A fan rotor of about 80 g turns at 5,500 rpm on this part, for five years without a stop. Heights are from the rear face of the rear bearing, z = 0.

Two ball bearings with 3 mm bores sit at z = 0 to 4 and 20.5 to 24.5. Their inner rings must be able to slide, because a 4.5 N spring preloads them. A DIN 6799 clip of size 2.3, 0.6 mm thick, lies against the rear bearing's rear face and keeps the rotor in.

At the front, a brass bush with a 2.97 mm H6 bore is pressed on from z = 28.5 to 33.3 and carries the rotor. A label closes the housing at z = -2.5, and the rotor can be pushed 0.5 mm towards it.

A knock can load the clip with 16 N. Quantity: 60,000 a year.

One ground diameter can serve both fits. At 2.99 mm, h5, the shaft slides in the 3 mm bearings with 0.01 mm to spare and presses into the bush with 0.02 mm of grip. Without a step it can be ground centreless, which suits the volume.

The material is stainless steel 420, hardened after turning. Sliding inner rings would wear a soft shaft, and this steel resists rust without a coating that would upset the fit.

The shaft is 35 mm long, from z = -1.7 to 33.3. The front end is flush with the bush, and the rear end stays 0.3 mm off the label when the rotor is pushed in.

The clip's groove is 2.3 mm in diameter and 0.65 mm wide. It lies outside the rear bearing, where the shaft carries no bending, so the thinner section does no harm. Both ends have 0.3 mm chamfers to lead into bearings and bush.

The part in CadQuery (millimetres):

```python
"""Shaft. The rear bearing's rear face is at z = 2.5 here, so heights are 2.5 mm more than in the brief."""

import cadquery as cq

CHAMFER = 0.3
SHAFT_D = 2.99
SHAFT_TOP_Z = 35.8
SHAFT_Z = 0.8
GROOVE_D = 2.3
GROOVE_W = 0.65
CLIP_T = 0.6
BEARING_LEVELS = (2.5, 23)
TUBE_Z = BEARING_LEVELS[0]

shaft = (
    cq.Workplane("XY", origin=(0, 0, SHAFT_Z))
    .circle(SHAFT_D / 2)
    .extrude(SHAFT_TOP_Z - SHAFT_Z)
    .faces("<Z or >Z")
    .edges()
    .chamfer(CHAMFER)
)

# groove for the clip
groove = (
    cq.Workplane("XY", origin=(0, 0, TUBE_Z - CLIP_T))
    .circle(SHAFT_D)
    .circle(GROOVE_D / 2)
    .extrude(GROOVE_W)
)

result = shaft.cut(groove)
```
